A 450 g toy robot pushes blocks over indoor mats, and its grip decides how hard it can push. Design its tyre. The axle is 21.6 mm above the floor.

The hub's bed is 32.0 mm across and 3.0 mm wide, between flanges 34.4 mm across and 1.0 mm thick. On the bed stand four keys, evenly spaced, 2.4 mm wide and 1.0 mm high. Measured from the hub's mid-plane, there is room for 3.5 mm inwards and 3.4 mm outwards; the wheel wanders 0.3 mm either way.

Each tyre carries about 2 N. If the wheel is held, the motor puts 0.166 N m into it. It has to be fitted by hand, without glue. 100,000 a year.

Grip comes first, so the tyre is natural rubber, pressed in a mould that parts at its middle.

The outside is moulded at 43.2 mm, twice the axle's height. Stretched onto the bed, the tyre grows to about 43.8 mm and lifts the axle by about 0.3 mm, so as drawn it misses the 21.6 mm asked. The outside must be moulded at 42.6 mm instead, which grows to 43.2 mm on the bed. It is 5.0 mm wide, flush with the hub's flanges, and stays clear of both neighbours when the wheel wanders.

The bead fills the 3.0 mm between the flanges. Its bore is moulded at 31.2 mm and stretches 0.8 mm, or 2.6%, onto the bed: enough to sit tight, and easy to pull over the flange. Stretch alone might let it creep, so four notches take the hub's keys. They are as wide as the keys and 0.5 mm deeper.

Each shoulder has 20 tread notches, 2.0 mm wide and 1.2 mm deep. The two rows are staggered by half a pitch, and a plain band 1.2 mm wide runs between them, so some rubber always touches the floor. The shoulders are rounded to 1 mm.

The model, in FreeCAD:

```python
"""Tyre. As moulded, its bore under the size of the bed; notches take the hub's keys."""

import math

import FreeCAD as App
import Part
from FreeCAD import Vector

PLAY = 0.2  # half of it lies between a key's top and its notch's floor, before the tyre is stretched
TYRE_D, TYRE_W, TYRE_STRETCH, TYRE_SHOULDER = 43.2, 5.0, 0.8, 1.0
TREADS, TREAD_W, TREAD_DEEP, TREAD_L = 20, 2.0, 1.2, 1.9
BED_D = 32.0
FLANGE_D = 34.4
FLANGE_T = 1.0
KEYS, KEY_W, KEY_H = 4, 2.4, 1.0  # the keys on the bed drive the tyre
SIDES = (-1, 1)

O, Z = Vector(0, 0, 0), Vector(0, 0, 1)

bead, ledge = TYRE_W / 2 - FLANGE_T, FLANGE_D / 2 + 0.1
base = Vector(0, 0, -bead)
core = Part.makeCylinder(TYRE_D / 2, 2 * bead, base).cut(
    Part.makeCylinder((BED_D - TYRE_STRETCH) / 2, 2 * bead, base))

notch = Part.makeBox(2 * KEY_H + PLAY, KEY_W, TYRE_W,
                     Vector(BED_D / 2 - KEY_H - PLAY / 2, -KEY_W / 2, -TYRE_W / 2))
cutters = [notch.rotated(O, Z, i * 360 / KEYS) for i in range(KEYS)]

# The rounded shoulders start level with the bead's sides
rims = []
for way, start in zip(SIDES, (90 / TREADS, -90 / TREADS)):
    flat = TYRE_D / 2 - TYRE_SHOULDER
    a = Vector(ledge, 0, way * bead)
    b = Vector(TYRE_D / 2, 0, way * bead)
    mid = Vector(flat + TYRE_SHOULDER * math.cos(math.pi / 4), 0,
                 way * (bead + TYRE_SHOULDER * math.sin(math.pi / 4)))
    c = Vector(flat, 0, way * TYRE_W / 2)
    d = Vector(ledge, 0, way * TYRE_W / 2)
    section = Part.Wire([
        Part.LineSegment(a, b).toShape(),
        Part.Arc(b, mid, c).toShape(),
        Part.LineSegment(c, d).toShape(),
        Part.LineSegment(d, a).toShape(),
    ])
    # The rim's seam falls in a tread groove
    rims.append(Part.Face(section).revolve(O, Z, 360).rotated(O, Z, start))

    tread = Part.makeBox(2 * TREAD_DEEP, TREAD_W, 2 * TREAD_L,
                         Vector(TYRE_D / 2 - TREAD_DEEP, -TREAD_W / 2, way * TYRE_W / 2 - TREAD_L))
    cutters += [tread.rotated(O, Z, start + i * 360 / TREADS) for i in range(TREADS)]

result = core.multiFuse(rims).cut(cutters)
Part.show(result)
```
